Two of these cross members carry the liquid cans on either side of a spraying robot, 120 a year in all. Datum: the member's middle, on the machine's centreline.

- It lies on the body's floor and passes through both side walls, whose outer faces are at ±142 mm. The wall openings are 30.4 mm wide and 30 mm high.
- A can tray rests on top at each end, with an upright M6 bolt at ±180 mm.
- Each can's middle is at ±302 mm. A can with its liquid weighs 200 N, shared by two members; allow 2.5 times that for rough ground.
- A side guard's inner face stands at ±404 mm; stay clear of it.
- Rain, spray and mud reach it.

The load is 100 N an end, 250 N with the shock factor. It acts 160 mm outside the wall, so the member sees 40 N m there. Square tube 30 × 30 × 2 fills the wall opening, gives the tray a flat seat and welds easily to floor and walls. With its rounded corners the section modulus is about 1,800 mm³, so the stress is only some 22 MPa. The opening sets the size here, not strength.

I saw it to 740 mm. Each end then reaches 370 mm, which is 68 mm past the can's middle, so the can can't tip its tray outward. It also leaves room for an end plug before the guard.

One 6.6 mm hole through both walls at ±180 mm takes each tray bolt. The tube is S235 and is coated with the body.

The part in FreeCAD (millimetres):

```python
"""Outrigger."""

import FreeCAD as App
import Part
from FreeCAD import Vector

SIDES = (1, -1)  # the steered end, at -y, is the front
CLEAR = {3: 3.4, 4: 4.5, 5: 5.5, 6: 6.6, 8: 9, 10: 10.5}  # clearance holes
TUBE = 30
TUBE_WALL = 2
OUTRIGGER_L = 740
TRAY_BOLT_X = 180


def rounded_bar(size, radius):
    bar = Part.makeBox(OUTRIGGER_L, size, size, Vector(-OUTRIGGER_L / 2, -size / 2, -size / 2))
    return bar.makeFillet(radius, [e for e in bar.Edges if e.Length > size + 1])


def make_outrigger():
    tube = rounded_bar(TUBE, 2 * TUBE_WALL)
    tube = tube.cut(rounded_bar(TUBE - 2 * TUBE_WALL, TUBE_WALL))
    for s in SIDES:
        tube = tube.cut(Part.makeCylinder(CLEAR[6] / 2, 2 * TUBE, Vector(s * TRAY_BOLT_X, 0, -TUBE)))
    return tube


result = make_outrigger()
Part.show(result)
```
